- Rests a horizontal pump duct on a light frame that stands behind a vacuum vessel.
- Datum: the top of the frame's cross rail, 1,140 mm above the floor. The rail is 50 mm wide, with a 3 mm wall, and runs square to the duct.
- The duct is 206 mm outside, of 316L. Its axis lies 130 mm above the datum, over the middle of the rail.
- The rail's top has two 16 mm holes, 60 mm to each side of the duct's axis.
- The duct is lowered onto the frame from above. Nothing else holds the frame's top upright, so this part must.
- Load: at most the whole pump line, 190 kg or 1.9 kN.
- The duct is electropolished, and baked at 200 °C.
- 8 are needed a year.

The part has to carry a round duct on a flat rail, and hold the frame's top in place without a fastener that must be reached under the pumps.

One flat plate does both. It is laser cut from 10 mm 316L, because it is welded to the duct and goes through polishing and bake with it; painted mild steel could do neither.

The plate stands square to the duct, 180 mm wide and 65 high. Its upper edge is an arc of 103 mm radius that fits the duct's outside. The arc is 160 mm wide at the top and leaves 27 mm of plate under the duct. The 1.9 kN on a foot of 180 × 10 mm is only about 1 MPa.

Two tongues, 10 mm wide and 20 long, drop into the rail's holes and stop the frame from tipping or sliding away. Their section is 14.1 mm across corners, so they enter the 16 mm holes easily as the vessel comes down.

The model, in build123d:

```python
"""Duct saddle, drawn lying flat: y is the height over the rail's top, and z runs along the duct."""

from collections import namedtuple
from build123d import *

Flange = namedtuple("Flange", "od thick bolts bolt hole circle recess knife gasket_bore tube wall")
CF200 = Flange(254, 24.5, 24, 8, 8.4, 231.8, 222.2, 216.9, 203.4, 206, 3)
LEG_W = 50
REAR_TOP, SADDLE_T, SADDLE_W, SADDLE_H = 1090, 10, 180, 65
TONGUE_AT = [(-60, 0), (60, 0)]
TONGUE_L = 20
DUCT_Z = 1270
ADD = Mode.ADD
CUT = Mode.SUBTRACT
HERE = Location()


def spots(at):
    """One place or a list of them, as locations."""
    return [p if isinstance(p, Location) else Pos(*p) for p in (at if isinstance(at, list) else [at])]


def rod(d, z0, z1, at=HERE, mode=ADD):
    with Locations(*[p * Pos(0, 0, (z0 + z1) / 2) for p in spots(at)]):
        Cylinder(d / 2, abs(z1 - z0), mode=mode)


def bore(d, z0, z1, at=HERE):
    rod(d, z0, z1, at, CUT)


def block(x0, x1, y0, y1, z0, z1, at=HERE, mode=ADD):
    with Locations(*[p * Pos((x0 + x1) / 2, (y0 + y1) / 2, (z0 + z1) / 2) for p in spots(at)]):
        Box(abs(x1 - x0), abs(y1 - y0), abs(z1 - z0), mode=mode)


with BuildPart() as saddle:
    block(-SADDLE_W / 2, SADDLE_W / 2, 0, SADDLE_H, -SADDLE_T / 2, SADDLE_T / 2)
    block(-SADDLE_T / 2, SADDLE_T / 2, -TONGUE_L, 0, -SADDLE_T / 2, SADDLE_T / 2, TONGUE_AT)
    bore(CF200.tube, -SADDLE_T, SADDLE_T, (0, DUCT_Z - REAR_TOP - LEG_W))

result = saddle.part
```
